Two of these heated bars sit on opposite sides of a rotating shaft and seal the ends of film packs against a matching pair above. 600 a year.

Heights are from the shaft's axis; lengths from the middle:

- Seat: a flat at 18 mm, 200 mm long, with M5 threads at ±88 mm, 19 mm apart across.
- The mating bar turns on an axis 100 mm away. Its 90° ridges, 1 mm high at 2 mm pitch, run round the shaft and lie at odd millimetres, with tips at 50.48 mm. Leave 0.04 mm between the two.
- Seal length 150 mm, force 1,340 N, rising to 1,650 N over a trapped item.
- An anvil strip, 150 × 9.75 × 2.94 mm on a 0.3 mm shim, must end at 50.05 mm and be replaceable.
- A heater, 10 × 150 mm, 300 W, and a 5 mm thermal fuse, both from the front end. One fuse serves both heaters of a shaft, so the second bar's hole stays empty.
- Working temperature 135 to 145 °C; film must not stick.
- Plastic carriers begin 22 mm either side of the centre plane.

The bar has to spread 300 W evenly, keep a fine tooth form and let go of the film. C45 machines well and conducts better than stainless; hard chrome gives a face that resists wear and releases film.

It is milled from flat bar. The body is 30 mm wide, 7 mm clear of the carriers, and narrows to a 16 mm sealing face. A 3 mm slot down the middle, with its floor at 40 mm, takes shim and anvil, and leaves a 6.5 mm seal on each side of the cut. Two set screws hold the strip.

The heater bore is gun-drilled right through at 31 mm, which leaves 4 mm of steel under the slot. The fuse's hole is 25 mm deep beside it. Grooves lie at odd millimetres, with roots at 49.48 mm, so the mating ridges roll into them with the gap asked for, but only when cold. At 140 °C each side grows 50 mm × 11.5 × 10⁻⁶ × 120 K = 0.07 mm, which closes the gap, and the upper bar rises on its springs. Without film, chrome then runs on chrome, so the gap is missed at work. Shims of 0.14 mm must go under the upper shaft's bearing blocks: hot, that leaves 100.14 − 49.48 − 50.48 − 2 × 0.07 = 0.04 mm. Feet 5 mm thick reach past the seal to ±97 mm, where the screws can be turned from above.

CAD program (CadQuery, mm):

```python
"""Lower crimper."""

import cadquery as cq

JAW_RADIUS = 50
TAP_DRILL = {3: 2.5, 4: 3.3, 5: 4.2, 6: 5, 8: 6.8, 10: 8.5, 12: 10.2, 16: 14, 20: 17.5}  # ISO 2306
CLEAR = {3: 3.4, 4: 4.5, 5: 5.5, 6: 6.6, 8: 9, 10: 11}  # ISO 273 medium


def grid(us, vs):
    return [(u, v) for u in us for v in vs]


def block(x0, x1, y0, y1, z0, z1):
    return cq.Workplane("XY", origin=(x0, y0, z0)).box(x1 - x0, y1 - y0, z1 - z0, centered=False)


CRIMPER_SEAT, CRIMPER_HALF, CRIMPER_SCREWS, HEATER_AT, KNIFE_SEAT = 18, 75, grid((-9.5, 9.5), (-88, 88)), 31, 40
KNIFE_SCREWS_Y = (-45, 45)
BLADE_SLOT = 3
PROBE = 5
PROBE_X = -9
CRIMPER_FOOT, CRIMPER_SHOULDER, CRIMPER_FACE, HEATER_BORE = CRIMPER_SEAT + 5, 37, 16, 10
SERRATION, CRIMP_GAP = 2, 0.04  # grooves of 90 degrees; two plies of the thinnest film lift the upper jaw onto its springs
SERRATION_ROOT = JAW_RADIUS - SERRATION / 4 - CRIMP_GAP / 2


def serrations(phase):
    """Where a crimper's grooves lie; they run with the film, and its mate's ridges roll in them."""
    return range(phase * SERRATION // 2 - CRIMPER_HALF, CRIMPER_HALF + 1, SERRATION)


phase = 0

grooves = serrations(phase)
teeth = [(grooves[0] + k * SERRATION / 2, SERRATION_ROOT + k % 2 * SERRATION / 2) for k in range(-1, 2 * len(grooves))]
jaw = (
    cq.Workplane("YZ")
    .polyline([(teeth[0][0] - 2, JAW_RADIUS + 2.4), *teeth, (teeth[-1][0] + 2, JAW_RADIUS + 2.4)])
    .close()
    .revolve(40, (0, 0, 0), (1, 0, 0))
    .rotate((0, 0, 0), (0, 1, 0), -20)
)

part = (
    block(-15, 15, -97, 97, CRIMPER_SEAT, CRIMPER_FOOT)
    .union(block(-15, 15, -CRIMPER_HALF, CRIMPER_HALF, CRIMPER_SEAT, CRIMPER_SHOULDER))
    .union(block(-CRIMPER_FACE / 2, CRIMPER_FACE / 2, -CRIMPER_HALF, CRIMPER_HALF, CRIMPER_SEAT, JAW_RADIUS + 1))
    .cut(jaw)
    .cut(block(-BLADE_SLOT / 2, BLADE_SLOT / 2, -CRIMPER_HALF, CRIMPER_HALF, KNIFE_SEAT, JAW_RADIUS + 1))
)

screws = cq.Workplane("XY").pushPoints(CRIMPER_SCREWS).circle(CLEAR[5] / 2).extrude(CRIMPER_FOOT)
heater = (
    cq.Workplane("XZ", origin=(0, CRIMPER_HALF, HEATER_AT))
    .circle(HEATER_BORE / 2)
    .extrude(2 * CRIMPER_HALF)
)
# thermal fuse
probe = cq.Workplane("XZ", origin=(PROBE_X, 25 - CRIMPER_HALF, HEATER_AT)).circle(PROBE / 2).extrude(25)
side_holes = (
    cq.Workplane("YZ")
    .pushPoints(grid(KNIFE_SCREWS_Y, (KNIFE_SEAT + 3.5,)) + [(6 - CRIMPER_HALF, HEATER_AT)])
    .circle(4 / 2)
    .extrude(15)
)
probe_screw = cq.Workplane("YZ", origin=(PROBE_X, 14 - CRIMPER_HALF, HEATER_AT))
probe_entry = probe_screw.circle(4 / 2).extrude(-15 - PROBE_X)
probe_tap = probe_screw.circle(TAP_DRILL[4] / 2).extrude(-PROBE_X)

result = part.cut(screws).cut(heater).cut(probe).cut(side_holes).cut(probe_entry).cut(probe_tap)
```
